- Supports the bars of a grill's cooking grate at mid length, so that they don't sag between the ends of the frame. One a grill, 30,000 a year.
- Datum: the centre of the frame, on the centre line of its wire.
- Frame: a ring of 4 mm stainless wire; its long reach, across the grill, is 304 mm between wire centres.
- Fifteen 3 mm bars lie on top of the frame at right angles to this piece, 19 mm apart, the outermost 133 mm from the centre. They must touch it and the frame alike.
- The grill's walls slope inward below the grate: 158 mm from the centre at frame level, 154 mm at 6 mm below.
- Load: 50 N spread over the grate, of which about 31 N comes on this piece.
- Fat, fire and washing.

The bars touch both frame and stay only if the tops of the two are level, so a straight wire laid over or under the frame won't do. I take 6 mm 304 wire, 2 mm thicker than the frame, run its straight part 1 mm lower than the frame's centre line, so that the tops are level, and crank both ends to lap the frame wire.

The ends go over the frame. Under it they would reach down 8 mm, where the wall is about 153 mm from the centre, and the wire ends at 154 mm: it would jam. On top they stand about 3 mm higher than the bars, at the very edge, which I accept.

The cranks rise at 30° and begin outside the last bar, so all fifteen bars cross a straight wire. Crossed wires suit resistance welding, at the bars and at the frame.

With 31 N spread over 304 mm, the bending stress in 4 mm wire like the frame's would be (31 x 304 / 8) / 6.28 = 188 MPa, below the 230 MPa yield of soft 304 when cold. Over the fire that is too weak: at 400 °C soft 304 yields at about 100 MPa, so a 4 mm stay would sag for good under this load. The 6 mm wire has (31 x 304 / 8) / 21.2 = 56 MPa. Its ends are only 6.5 mm long to the corner of the bend, 4.1 mm of it flat, so that the cranks, bent to an inside radius of one wire thickness, begin outside the last bar. The stay is still to be tested over the fire.

CAD program (CadQuery, mm):

```python
"""Cross stay."""

from math import cos, radians, sin, tan
import cadquery as cq

FRAME_D = 4
STAY_D = 6  # thicker than the frame, so that it doesn't sag over the fire
SET_DOWN = 0.05
FRAME_W = 304
CRANK_L, CRANK_ANGLE, CRANK_R = 6.5, 30, 9  # the ends of a stay lap the frame


def stay_line(span):
    """The middle line of a stay, in x and z: its top level with the frame's, and cranked to lap it at both ends."""
    end, lap = (span + FRAME_D) / 2, (FRAME_D + STAY_D) / 2 - SET_DOWN
    low = (FRAME_D - STAY_D) / 2  # the straight part
    angle = radians(CRANK_ANGLE)
    top = end - CRANK_L
    foot = top - (lap - low) / tan(angle)
    t = CRANK_R * tan(angle / 2)  # from a corner to the ends of its bend
    dx, dz = t * cos(angle), t * sin(angle)
    return (
        cq.Workplane("XZ")
        .moveTo(-end, lap)
        .lineTo(-top - t, lap)
        .tangentArcPoint((-top + dx, lap - dz), relative=False)
        .lineTo(-foot - dx, low + dz)
        .tangentArcPoint((-foot + t, low), relative=False)
        .lineTo(foot - t, low)
        .tangentArcPoint((foot + dx, low + dz), relative=False)
        .lineTo(top - dx, lap - dz)
        .tangentArcPoint((top + t, lap), relative=False)
        .lineTo(end, lap)
    )


span = FRAME_W

line = stay_line(span)
stay = (
    cq.Workplane("YZ", origin=(-(span + FRAME_D) / 2, 0, (FRAME_D + STAY_D) / 2 - SET_DOWN))
    .circle(STAY_D / 2)
    .sweep(line)
)

result = stay
```
